Wanted: the upper support for the two blade pivots of a folding propeller, so that the pivots aren't held from below only. Everything it rests on is level: 10 mm bushes with M6 screws 49 mm to each side of the centre, hub stops 29.5 to 35.7 mm out with M3 threads at 32.6 mm, and an 11 mm pillar in the middle with an M5 screw. Round each bush, 0.2 mm lower, lies a 20 mm washer on the blade; a rubber ring, 14 mm inside and 2 mm thick, must press on it with a squeeze of a fifth. At full speed each blade pulls outward with 2.6 kN, half of it on this part. It spins at 3,600 rpm, and 320 are made a year.

Two blades pull this part from opposite ends, so it works mainly as a tie, and being on a rotor it should be light. I mill it from 7075-T6 flat bar and anodise it.

It is 4 mm thick, 22 mm wide and 120 mm long, with round ends about the pivots. Two 17 × 10 mm windows take out metal between the screws. The 12 × 4 mm left beside a window carries 1,300 N at 27 MPa.

The underside has a groove round each pivot for the rubber ring, 2.7 mm wide and 1.4 mm deep. With the 0.2 mm gap below, the 2 mm ring is held at 1.6 mm, a fifth less. Inside the groove a flat land remains for the bush to bear on. The screw holes are 6.1, 5.5 and 3.4 mm, the pivots' being the closest fit.

CAD program (FreeCAD, mm):

```python
"""Hub bar."""

import FreeCAD as App
import Part
from FreeCAD import Vector

CLEAR = {3: 3.4, 4: 4.5, 5: 5.5, 6: 6.6, 8: 9}
PIVOT_R = 49
HUB_W = 22
STOP_X = 29.5
BAR_T = 4
ROOT_W = 26
PIVOT_BORE = 6.1
O_RING = (14, 2)
RING_GROOVE = (2.7, 1.4)
STOP_FACE = PIVOT_R - ROOT_W / 2 - 0.3
BOTH = (-1, 1)


def through(points, d, thickness):
    """Holes through a flat piece that lies on z = 0."""
    return [Part.makeCylinder(d / 2, thickness, Vector(x, y, 0)) for x, y in points]


def slot(x, length, width, thickness):
    """A round-ended bar along x, centred on (x, 0), that stands on z = 0."""
    r = width / 2
    a = length / 2 - r
    edges = [
        Part.LineSegment(Vector(x - a, -r, 0), Vector(x + a, -r, 0)).toShape(),
        Part.Arc(Vector(x + a, -r, 0), Vector(x + a + r, 0, 0), Vector(x + a, r, 0)).toShape(),
        Part.LineSegment(Vector(x + a, r, 0), Vector(x - a, r, 0)).toShape(),
        Part.Arc(Vector(x - a, r, 0), Vector(x - a - r, 0, 0), Vector(x - a, -r, 0)).toShape(),
    ]
    return Part.Face(Part.Wire(edges)).extrude(Vector(0, 0, thickness))


PIVOTS = [(PIVOT_R, 0), (-PIVOT_R, 0)]
BAR_SCREWS = [(s * (STOP_X + STOP_FACE) / 2, 0) for s in BOTH]
BAR_WINDOW = (19, 17, 10)  # middle, length, width
RING_R = sum(O_RING) / 2

part = slot(0, 2 * PIVOT_R + HUB_W, HUB_W, BAR_T)
windows = [slot(s * BAR_WINDOW[0], BAR_WINDOW[1], BAR_WINDOW[2], BAR_T) for s in BOTH]

grooves = []
for x, y in PIVOTS:
    outer = Part.makeCylinder(RING_R + RING_GROOVE[0] / 2, RING_GROOVE[1], Vector(x, y, 0))
    inner = Part.makeCylinder(RING_R - RING_GROOVE[0] / 2, RING_GROOVE[1], Vector(x, y, 0))
    grooves.append(outer.cut(inner))

holes = through(PIVOTS, PIVOT_BORE, BAR_T) + through([(0, 0)], CLEAR[5], BAR_T) + through(BAR_SCREWS, CLEAR[3], BAR_T)

for tool in windows + grooves + holes:
    part = part.cut(tool)

result = part.removeSplitter()
Part.show(result)
```
